We want a lit sign in the shape of a takeaway cup on the header of a kiosk, and you have its hollow body. A 4 mm acrylic face of the same outline is glued on in front; its rear must lie 50 mm off the header, level with the sign next to it.

Datum: the middle of the cup's base, with heights along its axis.
- Header: flat 1.5 mm steel. On the axis it has 4.8 mm holes at 50 and 180, which can be reached from behind, and a 20 mm hole for the lead at 145.
- Lamp: 120 mm across the cup, 24 high and 8 deep, 3 W, stuck inside at 145.
- The neighbouring sign's edge crosses the axis square at 263.

Indoors, no load but its own weight and the face. 360 a year.

The outline has steps for lid, sleeve and foot, which a bent strip would follow badly. At 360 a year a mould doesn't pay, so the box is printed in PETG, lying on its back. The open side faces up and every wall rises straight, so it needs no supports.

The silhouette is 260 mm high, which leaves 3 mm to the next sign, and 228 mm wide at the lid. The body is 50 mm deep, to bring the face level. Walls and back are 2.4 mm, and the wall's front edge is the glue face.

Two 12 mm bosses stand at 50 and 180. Tapping screws, 4.2 × 13 mm, come through the header from behind and reach 13 − 1.5 = 11.5 mm into them, so they are 14 mm high, with 3.3 mm pilot holes. A 10 mm hole at 145 passes the lead; it is smaller than the header's, so the plastic keeps the lead off the steel edge.

The part in FreeCAD (millimetres):

```python
"""Cup sign box."""

import math
import FreeCAD as App
import Part
from FreeCAD import Vector


def polar(r, angle, u=0, v=0):
    return u + r * math.cos(math.radians(angle)), v + r * math.sin(math.radians(angle))


PILOT = 3.3
SIGN_DEPTH = 50
CUP_SIGN = [(62, 0), (64, 16), (70, 16), (76, 67), (81, 67), (103, 196), (98, 196), (100, 215), (114, 215), (114, 243), (106, 243), (104, 260)]  # half width, height
CUP_STUDS = [(0, 50), (0, 180)]
CUP_LIGHT = 145


def turning(a, b, c):
    return (math.atan2(c[1] - b[1], c[0] - b[0]) - math.atan2(b[1] - a[1], b[0] - a[0]) + math.pi) % math.tau - math.pi


def outline(corners, inset=0):
    """An anticlockwise polygon, drawn smaller by inset."""
    points = []
    for a, b, c in zip(corners[-1:] + corners[:-1], corners, corners[1:] + corners[:1]):
        turn = turning(a, b, c)
        inward = math.degrees(math.atan2(b[1] - a[1], b[0] - a[0]) + turn / 2) + 90
        points.append(Vector(*polar(inset / math.cos(turn / 2), inward, *b), 0))
    return Part.Face(Part.makePolygon(points + points[:1]))


def discs(d, spots):
    return [Part.Face(Part.Wire(Part.makeCircle(d / 2, Vector(u, v, 0)))) for u, v in spots]


def along_z(faces, z0, z1):
    """Extrudes sketches drawn in x and y."""
    return [face.translated(Vector(0, 0, z0)).extrude(Vector(0, 0, z1 - z0)) for face in faces]


def cup_outline(rows=CUP_SIGN, inset=0):
    return outline(rows + [(-u, v) for u, v in rows[::-1]], inset)


box = along_z([cup_outline()], 0, SIGN_DEPTH)[0]
box = box.cut(along_z([cup_outline(inset=2.4)], 2.4, SIGN_DEPTH)[0])
box = box.multiFuse(along_z(discs(12, CUP_STUDS), 0, 14)).removeSplitter()
for hole in along_z(discs(PILOT, CUP_STUDS) + discs(10, [(0, CUP_LIGHT)]), 0, 14):
    box = box.cut(hole)

result = box.removeSplitter()
Part.show(result)
```
